- Takes the drive from a belt pulley to the input of a robot's roll reducer, with cables passing through its middle.
- Datum: rear face of the coupling hub on the reducer; z rearward.
- Hub: 26 mm bore, 48 mm outside, and two 4 mm pins at radius 19.5 that stand 6 mm out.
- Bearing: 30 × 42 × 7 mm, front face at z = 123.5. It alone carries the rear end.
- Pulley: 30 mm bore with a 4 mm key, from the bearing to z = 153.5.
- A fixed 20 mm cable sleeve runs right through. A bracket stands at z = 161.5.
- Hub and bearing are held by different pieces, so slight tilt and end play must not load the reducer.
- 2.8 N m at peak, about 200 N of belt pull, up to 2,250 rpm.
- 300 a year.

Misalignment decides the front end. A rigid flange would force the reducer's input to follow the bearing. Instead, the 48 mm flange has two open radial slots for the hub's pins and stands 1.5 mm off the hub. A short nose in the 26 mm bore centres it. The shaft can tilt and slide a little, and still drives.

The shaft is turned from C45 bar, 162 mm long over the nose. The 23 mm bore leaves 1.5 mm all round the sleeve. The body is 32 mm, so its end is the shoulder for the bearing. The 30 mm journal is 0.01 mm oversize, because the inner ring turns against its load and would creep if loose. The pulley's seat behind it is slightly under 30 mm, so the pulley slides on by hand and is held by a circlip.

The keyway leaves only 1.1 mm over the bore. That is thin, but the key presses with just 2.8 / 0.015 = 190 N.

CAD program (CadQuery, mm):

```python
"""Drive shaft: z = 0 is the front of its flange, 1.5 mm behind the hub's rear face; z runs rearward."""

import cadquery as cq

LEAD = 0.5  # lead-in chamfer of seats and spigots
PLAY = 0.04  # comes off every spigot
SHAFT_PRESS = 0.01

PULLEY_FLANGE = 1.2
PULLEY_W = 15 + 1.3 + 2 * PULLEY_FLANGE
BEARING_4 = (30, 42)
BEARING_W = 7
CARRIER_X = 42
SHAFT_BORE, SHAFT_BODY, SHAFT_FLANGE, SHAFT_FLANGE_T, SHAFT_NOSE, SHAFT_END = 23, 32, 48, 5, (26, 5), 77
COUPLING_T = 9
COUPLING_FLOAT = 1.5
COUPLING_PCD = 39
INPUT_4_X = -124 - (21 + 1 - 55.5)
PULLEY_4_END = CARRIER_X + 30
KEY_4 = (4, 16)
CLIP_GROOVE = (28.6, 1.6)
CLIP_GAP = 0.2
SHAFT_X = INPUT_4_X + COUPLING_T + COUPLING_FLOAT  # the front of its flange
SHAFT_L, SHAFT_SHOULDER, SHAFT_CLIP, SHAFT_KEY_Z = (x - SHAFT_X for x in (SHAFT_END, CARRIER_X, PULLEY_4_END + CLIP_GAP, PULLEY_4_END - PULLEY_W / 2))
SLOT_W, SLOT_TRAVEL = 4 + PLAY, 6
SLOT_SPOTS = [(0, side * (COUPLING_PCD / 2 + 2.5)) for side in (1, -1)]


def drive_shaft_steps():
    """Diameters and heights from the rear end to the flange: pulley seat, journal, and the body that is the bearing's shoulder."""
    seat, journal, bearing = BEARING_4[0] - PLAY / 2, BEARING_4[0] + SHAFT_PRESS, SHAFT_SHOULDER + BEARING_W
    return [(seat - 2 * LEAD, SHAFT_L), (seat, SHAFT_L - LEAD), (seat, bearing + 1), (journal, bearing), (journal, SHAFT_SHOULDER), (SHAFT_BODY, SHAFT_SHOULDER), (SHAFT_BODY, SHAFT_FLANGE_T)]


nose, tip = (SHAFT_NOSE[0] - PLAY) / 2, -SHAFT_NOSE[1]
shaft = (
    cq.Workplane("XZ")
    .polyline([
        (SHAFT_BORE / 2, SHAFT_L), *[(d / 2, z) for d, z in drive_shaft_steps()],
        (SHAFT_FLANGE / 2, SHAFT_FLANGE_T), (SHAFT_FLANGE / 2, 0),
        (nose, 0), (nose, tip + LEAD), (nose - LEAD, tip), (SHAFT_BORE / 2, tip),
    ])
    .close()
    .revolve(360, (0, 0), (0, 1))
)

clip_groove = (
    cq.Workplane("XY", origin=(0, 0, SHAFT_CLIP))
    .circle(SHAFT_BODY / 2)
    .circle(CLIP_GROOVE[0] / 2)
    .extrude(CLIP_GROOVE[1])
)

key_w, key_l = KEY_4
keyway = (
    cq.Workplane("YZ", origin=(BEARING_4[0] / 2 - 0.6 * key_w, 0, SHAFT_KEY_Z))
    .slot2D(key_l, key_w, 90)
    .extrude(key_w)
)

slots = (
    cq.Workplane("XY")
    .pushPoints(SLOT_SPOTS)
    .slot2D(SLOT_TRAVEL + SLOT_W, SLOT_W, 90)
    .extrude(SHAFT_FLANGE_T)
)

result = shaft.cut(clip_groove).cut(keyway).cut(slots)
```
